- Mounts a small gear motor over a robot's bay roof, where it turns an upright door shaft.
- Datum: the door shaft's axis at the roof's top face; x and y in that face.
- Motor: four M3 threads at x ±9, y 9 and −24. Its case covers x ±16, y −31 to 15. Its 6 mm output shaft points down and is 16 long.
- Door shaft: runs in its own bush in the roof. Its socket's mouth lies 0.5 below the datum and wants at least 12 of the motor's shaft.
- Roof: M4 studs at (−25, 9) and (−25, −24), with room for the M3 screw heads. On left-hand doors the studs are at x +25.
- The motor must line up with the door shaft, not with the studs.
- Torque: up to 2.4 N m, both ways.
- 12,000 a year, indoors.

If the studs located the motor, its shaft would fight the roof's bush. So the plate floats. Its stud holes are 5.5 mm on 4 mm studs, 0.75 mm of play all round, and the nuts are tightened once the shaft has centred the motor. Bare M4 nuts won't do on these holes: at full play a hole's edge lies 2.75 + 0.75 = 3.5 mm from the stud's axis, just where the flats of a 7 mm nut end, and the nut grips on one side only. So a plain M4 washer, 9 mm across, goes under each nut: its rim lies 4.5 mm from the axis, 1 mm beyond the hole's edge.

The plate is 1.5 mm steel. With the 0.5 mm down to the socket, that leaves 14 of the shaft's 16 mm engaged. At 2.4 N m the two studs, 33 mm apart, take 2.4 / 0.033 = 73 N each.

The motor's pattern is symmetrical about x = 0, so the same plate turned over suits left-hand doors. At 12,000 a year that justifies one compound die, which cuts the 46 mm square outline and all seven holes in a stroke. Zinc plating follows.

The model, in CadQuery:

```python
"""Motor plate. It serves the left door upside down."""

import cadquery as cq

BUSH_D = 12
MOTOR_PLATE_T, MOTOR_STUDS = 1.5, [(-25, 9), (-25, -24)]  # the plate floats on its studs until the door shaft has centred the motor; a 9 mm washer under each nut spans the wide hole
MOTOR_SCREWS = [(dx, dy) for dx in (-9, 9) for dy in (9, -24)]  # the gear motor's 18 x 33 pattern
CLEAR = {3: 3.4, 4: 4.5, 5: 5.5, 6: 6.6, 2.9: 3.3, 3.5: 4.2}

result = (
    cq.Workplane("XY")
    .box(14 + 32, 15 + 31, MOTOR_PLATE_T, centered=False)
    .translate((-32, -31, 0))
    .edges("|Z")
    .fillet(4)
    .faces(">Z")
    .workplane(origin=(0, 0, 0))
    .hole(BUSH_D)
    .pushPoints(MOTOR_SCREWS)
    .hole(CLEAR[3])
    .pushPoints(MOTOR_STUDS)
    .hole(CLEAR[5])
)
```
